An outer wing panel slides onto a round joiner tube. A second member, 190 mm behind the tube, must stop the panel from turning about it, and must let one screw lock the panel on.

Distances are from the joint plane:
- In the panel: two 3 mm plywood ribs with 14.1 mm holes, at 0 to 3 and 128.5 to 131.5 mm outboard. The member stays in them for good.
- In the centre wing: a 3 mm plywood end rib with a 15 mm hole, at 0 to 3 mm inboard, then a metal block with a 14.2 mm bore, from 3 to 31 mm inboard. An M6 screw crosses the bore 17 mm inboard.
- Free length: 60 mm inboard, 160 mm outboard.

The panel lifts 2.2 kN, up to 90 mm off the tube, which puts about 1.05 kN across the member. It is joined and parted outdoors, often by feel. Yearly need: 80.

I make this a solid pin, turned from 7075-T6 and 168 mm long. It passes through both ribs and ends 4.5 mm beyond the second, so the pair holds it straight. That part is 14 mm across, which leaves a thin glue gap in the 14.1 mm holes.

The nose reaches 32 mm inboard, right through the block. It is turned to 13.95 mm, so it slides in the bore with 0.25 mm of play, and a 1.5 mm chamfer helps it find the hole. A 6.2 mm cross hole, 15 mm from the tip, takes the M6 screw.

The pin bends most at the first rib. 1,050 N on 18.5 mm, from the middle of the block, gives 19 N m, or about 72 MPa. That is far below the yield of 7075.

The part in FreeCAD (millimetres):

```python
"""Drag pin. z runs outboard from its inboard tip; the joint plane is at z = 32."""

import FreeCAD as App
import Part
from FreeCAD import Vector

RIB = 3
JOINT_X = 1140
DRAG_PIN_D = 14
DRAG_PIN_IN = 32
DRAG_PIN_OUT = 136
LOCK_BLOCK = 28, 30, 34


def rod(d, start, end):
    run = Vector(*end) - Vector(*start)
    return Part.makeCylinder(d / 2, run.Length, Vector(*start), run)


LOCK_X = JOINT_X - RIB - LOCK_BLOCK[0] / 2
DRAG_PIN = [(0, 0), (DRAG_PIN_D / 2 - 1.525, 0), (DRAG_PIN_D / 2 - 0.025, 1.5), (DRAG_PIN_D / 2 - 0.025, DRAG_PIN_IN),
            (DRAG_PIN_D / 2, DRAG_PIN_IN + 1), (DRAG_PIN_D / 2, DRAG_PIN_IN + DRAG_PIN_OUT), (0, DRAG_PIN_IN + DRAG_PIN_OUT)]
DRAG_PIN_HOLES = [(6.2, (-10, 0, LOCK_X - JOINT_X + DRAG_PIN_IN), (10, 0, LOCK_X - JOINT_X + DRAG_PIN_IN))]
profile = DRAG_PIN
holes = DRAG_PIN_HOLES

points = [Vector(x, 0, z) for x, z in profile]
face = Part.Face(Part.makePolygon(points + [points[0]]))
part = face.revolve(Vector(0, 0, 0), Vector(0, 0, 1), 360)
for hole in holes:
    part = part.cut(rod(*hole))

result = part
Part.show(result)
```
